A proximity switch has to tell the controller that a mould carrier's table is fully down. The switch is fixed, and we need the target that travels with the table.

Take the fixed deck's top as zero height. The switch looks straight up, with its face at zero. It is 18 mm square, centred 12 mm outside the table's end face, and senses steel up to 4 mm away. When down, the table's rim covers heights 0 to 35 mm. It has two M4 threaded holes 16 mm apart at height 20, centred on the switch. The table rises by 5 to 25 mm, depending on the mould.

The target must never touch the switch, and it should come off without lifting the table. Foam drips are likely. One per carrier, 120 a year.

The switch needs steel over its face, held from a vertical rim, which is the shape of an angle. I use 30 x 20 x 4 mm angle in S235, sawn 30 mm long.

The 20 mm leg reaches out over the switch with its underside at height 2. That is half the sensing range, so neither a little paint nor a little foam loses the signal. With the table up, the gap is 7 to 27 mm and the switch is clearly off. The 30 mm length covers the 18 mm switch with 6 mm over on each side.

The 30 mm leg lies against the rim. Its two 4.5 mm holes are 18 mm above the underside, which puts them at the rim's threads. They are countersunk from outside, so the flag comes off from the end of the carrier.

The model, in build123d:

```python
"""Platen flag. An angle along X, with its corner at the origin: z = 0 is 2 mm above the deck's top, and the rim's face is y = 0."""

from build123d import *

SIDES = (-1, 1)  # the two screw holes, either side of the middle
FLAG_L, FLAG_OUT, FLAG_H, FLAG_T = 30, 20, 30, 4
FLAG_PITCH = 16
FLAG_SCREWS_AT = 18
M4_CLEAR = 4.5
M4_CSK = 9

with BuildPart() as flag:
    with BuildSketch(Plane.YZ):
        Rectangle(FLAG_OUT, FLAG_T, align=(Align.MIN, Align.MIN))
        Rectangle(FLAG_T, FLAG_H, align=(Align.MIN, Align.MIN))
    extrude(amount=FLAG_L / 2, both=True)
    with Locations(*[Location((s * FLAG_PITCH / 2, FLAG_T, FLAG_SCREWS_AT), (-90, 0, 0)) for s in SIDES]):
        CounterSinkHole(M4_CLEAR / 2, M4_CSK / 2, counter_sink_angle=90)

result = flag.part
```
